The front frame of a robot's screen head, 178 × 266 mm with 36 mm corners to match its back cover, holds a touch display and is gripped and leaned on by guests (150 N on top, or 50 N backward). Depths count from the glass's front, heights from the face's centre. The glass is 170 × 258 × 2 mm with 32 mm corners; the display behind it is 143 × 229 × 3 mm, centred 6 mm low. Four lenses of 7, 8, 10 and 6 mm sit 116 mm up, at -48, 2, 30 and 48 mm across. A metal plate lies 10 mm deep, with M3 holes 78 mm to each side at heights of ±50 and ±104 mm. The back cover meets the frame at 18 mm, and its lip, 172.4 × 260.4 mm, reaches 2 mm inside. Four microphones listen upward, 14.5 mm deep, at ±13 and ±39 mm. A 106 mm round keep-out for neck and fingers, centred 59.5 mm deep, cuts the lower edge. Output is 120 a year.

With a recess, eight bosses and many openings at only 120 a year, the frame is printed in PA12, face down, then sanded and painted.

- **Glass:** it lies in a 2.2 mm recess with 0.3 mm of play all round. The rim outside protects its edge, and is rounded by 2.5 mm for hands. The depth is the glass's 2 mm and a 0.2 mm glue line, which brings the glass flush with the rim; in a recess only as deep as the glass is thick, the glue would lift it 0.2 mm above the rim.
- **Floor:** 2.3 mm thick, it backs the glass for bonding. A 145 × 231 mm opening passes the display with 1 mm to spare, and each lens has a hole 1 mm over its size.
- **Bosses:** eight, 9 mm across, end at 10 mm depth, so they seat the metal plate. Each takes an M3 insert, since a rented head is opened often. Through them the plate, and not the thin wall, carries a guest's push; 150 N shared by eight is 19 N each.
- **Walls:** 2.5 mm, with four 2 mm holes for the microphones. The chin is cut back to 6.5 mm depth, on the keep-out's curve.

The part in build123d (millimetres):

```python
"""Head frame."""

from build123d import *

COVER = 2.5
BOND = 0.2  # glue line
NECK_D = 56
FINGER_ROOM = 25  # stays between chin and neck at full nod (ISO 13854)
HEAD_W, HEAD_H, HEAD_R, FRAME_D, RIM, GLASS_T = 178, 266, 36, 18, 4, 2
LENS_Z, LENSES = 116, [(-48, 7), (2, 8), (30, 10), (48, 6)]  # x, diameter
LCD, LCD_Z = (143, 229, 3), -6
HEAD_PLATE_Y = 10
HEAD_PLATE_T = 3
CHIN_Y = 6.5
HEAD_PLATE_BACK = HEAD_PLATE_Y + HEAD_PLATE_T
FRAME_SCREWS = (156, 100)
BACK_SCREWS = (156, 208)
BOSS_D = 9
MIC_XS = (-39, -13, 13, 39)
FRONT = (0, -1, 0)
REAR = (0, 1, 0)
RIGHT = (1, 0, 0)
ON_TOP, BENEATH = (Align.CENTER, Align.CENTER, Align.MIN), (Align.CENTER, Align.CENTER, Align.MAX)


def grid(width, length, x=0, y=0):
    """The four corners of a rectangle about x, y."""
    return [(x + i * width / 2, y + j * length / 2) for i in (-1, 1) for j in (-1, 1)]


def facing(way, x=0, y=0, z=0):
    """A place whose z points that way."""
    return Location(Plane((x, y, z), x_dir=REAR if way[0] else RIGHT, z_dir=way))


def bore(d, depth):
    """A flat-bottomed hole under each open location."""
    Cylinder(d / 2, depth, align=BENEATH, mode=Mode.SUBTRACT)


def stack(*steps, mode=Mode.ADD):
    """Cylinders on z, each as diameter, from, to."""
    for d, low, top in steps:
        with Locations((0, 0, low)):
            Cylinder(d / 2, top - low, align=ON_TOP, mode=mode)


def pad(y, width, height, radius, z=0):
    """A rounded rectangle that faces the front, at y."""
    with BuildSketch(Plane.XZ.offset(-y)) as sketch:
        with Locations((0, z)):
            RectangleRounded(width, height, radius)
    return sketch.sketch


HEAD_INSERTS = grid(*FRAME_SCREWS) + grid(*BACK_SCREWS)


def head_outline(y, inset):
    return pad(y, HEAD_W - 2 * inset, HEAD_H - 2 * inset, HEAD_R - inset)


floor = GLASS_T + COVER
with BuildPart() as part:
    extrude(head_outline(0, 0), -FRAME_D)
    fillet(part.edges().group_by(Axis.Y)[0], 2.5)
    extrude(head_outline(0, RIM - 0.3), -GLASS_T - BOND, mode=Mode.SUBTRACT)  # the glass lies flush on its glue
    extrude(head_outline(floor, COVER), -FRAME_D, mode=Mode.SUBTRACT)
    extrude(pad(0, LCD[0] + 2, LCD[1] + 2, 2, LCD_Z), -FRAME_D, mode=Mode.SUBTRACT)
    for x, d in LENSES:
        with Locations(facing(FRONT, x, 0, LENS_Z)):
            bore(d + 1, FRAME_D)
    with Locations(*[facing(REAR, x, 0, z) for x, z in HEAD_INSERTS]):  # bosses for M3 inserts
        stack((BOSS_D, floor, HEAD_PLATE_Y))
        stack((4, HEAD_PLATE_Y - 6, HEAD_PLATE_Y), mode=Mode.SUBTRACT)
    with Locations(*[(x, HEAD_PLATE_BACK + 1.5, HEAD_H / 2) for x in MIC_XS]):  # microphone holes
        bore(2, COVER + 1)
    with Locations((0, CHIN_Y + NECK_D / 2 + FINGER_ROOM, -HEAD_H / 2 + COVER)):  # room for a finger before the neck when it nods
        bore(NECK_D + 2 * FINGER_ROOM, COVER)

result = part.part
```
